A 5 mm steel shaft runs parallel to the left wall of a clock case, 28.5 mm from the wall's inner face, and carries the worm of the organ drive. Two equal brackets hold it, which makes 24 a year.

Measure from the shaft's axis. Two M4 screws come through the wall, 8 and 22 mm below the axis, and stand 8 mm out of it. A large wheel passes overhead, so stay less than 10 mm above the axis. Along the shaft there is room for 10 mm. The leg of the lever that stops the music swings back against the front bracket's front face, 3 mm above the axis and 4 to 6 mm from the wall, and needs metal there to end its swing.

The shaft turns at 64 a minute for half a minute each hour. The worst load on one bracket is about 15 N, across the shaft. End thrust is taken elsewhere.

I mill the bracket from 8 mm brass plate and let the shaft run in the metal itself, bored 5.1. At this speed and load a separate bush would add a part and gain nothing.

The foot is 35 mm high against the wall and reaches 28 below the axis, so that both screws enter it. Their tapped holes are 9.5 deep for 8 mm of screw, and lie in the middle of the thickness with 2 mm of brass on each side.

A load of 15 N at 28.5 mm gives 430 N mm. If the upper screw alone held it, 20 mm above the foot's lower edge, it would carry 21 N.

From the foot the outline slopes up to a small head round the bore. The head ends 7 mm above the axis, under the wheel, with its top corner cut off. From there the top runs level to the wall, so the lever's leg meets a flat face with almost 4 mm of brass above the point of contact.

The part in CadQuery (millimetres):

```python
"""Shaft bracket."""

import cadquery as cq

RUN = 0.1
WALL = 27
WORM_WHEEL_WIDTH, WORM_WHEEL_X = 3, 54
WORM_X = WORM_WHEEL_X + WORM_WHEEL_WIDTH / 2
SHAFT_D = 5
BRACKET_T, BRACKET_SCREW_Z = 8, (-8, -22)
BRACKET_FOOT = -28
BRACKET_SCREW_D = 4


def bracket(top, head, *bores):
    """About the worm's axis, which lies along z, with y up and the foot against the left wall; each bore is given as (shaft diameter, x)."""
    wall = WALL - WORM_X
    part = (
        cq.Workplane("XY")
        .polyline([(wall, top), (wall, BRACKET_FOOT), (wall + 14, BRACKET_FOOT), *head])
        .close()
        .extrude(BRACKET_T)
    )
    for d, x in bores:
        part = part.cut(cq.Workplane("XY").moveTo(x, 0).circle((d + RUN) / 2).extrude(BRACKET_T))
    screws = (
        cq.Workplane("YZ", origin=(wall, 0, 0))
        .pushPoints([(z, BRACKET_T / 2) for z in BRACKET_SCREW_Z])
        .circle(BRACKET_SCREW_D / 2)
        .extrude(9.5)
    )  # M4
    return part.cut(screws)


result = bracket(7, [(7, -5), (7, 3), (3, 7)], (SHAFT_D, 0))
```
